An arm of a small robot hangs from a servo inside the torso, and this piece joins the two through the torso's wall. Measured outward from the underside of the servo's ears, the top of its round horn is at 16.6 mm; the horn is 20 mm across, with four holes on a 14 mm circle and an M3 screw in the middle, tightened from outside. The wall offers a 20.3 mm bearing bore from 16 to 23.4 mm. The arm's bracket has a groove 20.2 mm wide and 1 mm deep, with its floor at 36.9 mm, and two 2.9 mm screws 13 mm apart come out of it toward the torso. The piece swings 90° each way, dry. It must pass 1.96 N m at stall and bear 0.37 N m of tilting from the outstretched arm; ten are needed a year.

The arm's tilting load should go into the wall, so the inner end is a journal 20 mm across and 6.8 mm long, with 0.3 mm of clearance in the bore. Sintered PA12 bears the horn's torque without layers to split, and printing with the journal upright keeps it round.

The journal's end face sits on the horn. Four screws come through the horn into 8 mm deep pilots, and at stall each takes 1.96 / (4 x 0.007) = 70 N. The centre screw follows from outside, down a 6.2 mm well that leaves 2.4 mm under its head. It must be tight before the bracket goes on, which covers the well.

Beyond the wall the piece narrows to an 18 mm neck and ends in a 20 mm square head, 6.5 mm thick. The square fits the bracket's groove and keeps the bracket from turning, so the two screws mainly have to hold it on. Their pilots are 8 mm deep and run on into the neck.

CAD program (CadQuery, mm):

```python
"""Shoulder block. Its journal runs in the torso's wall, which carries the arm with the servo's bearings. z = 0 is the pitch servo's ear."""

import math
import cadquery as cq

WALL = 2.4  # shells and panels: four beads
LEAD = 0.4  # lead-in chamfers
CLEAR_3 = 3.4
PILOT_29 = 2.3
PILOT_22 = 1.75
SINK_29 = 6.2
SERVO_UP = 10
COLLAR_H = 1.6
SPLINE_H = 3.8
SPLINE_TIP = SERVO_UP + COLLAR_H + SPLINE_H
HORN_WEB = 1.2
HORN_TOP = SPLINE_TIP + HORN_WEB
DISC_D = 20
DISC_CIRCLE = 14
DISC_HOLES = [(a * DISC_CIRCLE / math.sqrt(8), b * DISC_CIRCLE / math.sqrt(8)) for a in (-1, 1) for b in (-1, 1)]
HUB_GRIP = 2.4
LIMB_W = 20
YOKE_THROAT = 14.5  # from the axis to the base
CHEEK_CORNER = 2
YOKE_BASE, YOKE_GROOVE, YOKE_SCREW = 7, 1, 6.5
YOKE_SEAT = YOKE_THROAT + YOKE_BASE - YOKE_GROOVE
POST_L = 8  # depth of the screw pilots
TORSO_W = 148
ROOM_X = TORSO_W / 2 - WALL
SHOULDER_X = 108
SLIDE_BY = 0.6  # the splines pass the walls as the servos slide in from the back
BEARING_L = 5
PITCH_SERVO_X = ROOM_X - BEARING_L - SLIDE_BY - SPLINE_TIP
HUB_D, HUB_END = 18, 81

wall, neck, seat = TORSO_W / 2 - PITCH_SERVO_X, HUB_END - PITCH_SERVO_X, SHOULDER_X - YOKE_SEAT - PITCH_SERVO_X

head = (
    cq.Workplane("XY", origin=(0, 0, neck))
    .rect(LIMB_W, LIMB_W)
    .extrude(seat - neck)
    .edges("|Z")
    .fillet(CHEEK_CORNER)
    .faces(">Z")
    .chamfer(LEAD)
    .faces("<Z")
    .chamfer(2 * LEAD)
)

shoulder = (
    cq.Workplane("XY", origin=(0, 0, HORN_TOP))
    .circle(DISC_D / 2)
    .extrude(wall - HORN_TOP)
    .edges("%CIRCLE")
    .chamfer(LEAD)
    .faces(">Z")
    .workplane()
    .circle(HUB_D / 2)
    .extrude(neck - wall)
    .union(head)
)

# Takes a round horn from below, and the centre screw from above.
shoulder = (
    shoulder.faces("<Z")
    .workplane(origin=(0, 0, HORN_TOP))
    .pushPoints(DISC_HOLES)
    .cskHole(PILOT_22, PILOT_22 + 2 * LEAD, 90, depth=POST_L)
    .faces(">Z")
    .workplane(origin=(0, 0, seat))
    .cboreHole(CLEAR_3, SINK_29, seat - HORN_TOP - HUB_GRIP)
)

shoulder = (
    shoulder.faces(">Z")
    .workplane(origin=(0, 0, seat))
    .pushPoints([(0, -YOKE_SCREW), (0, YOKE_SCREW)])
    .cskHole(PILOT_29, PILOT_29 + 2 * LEAD, 90, depth=POST_L)
)

result = shoulder
```
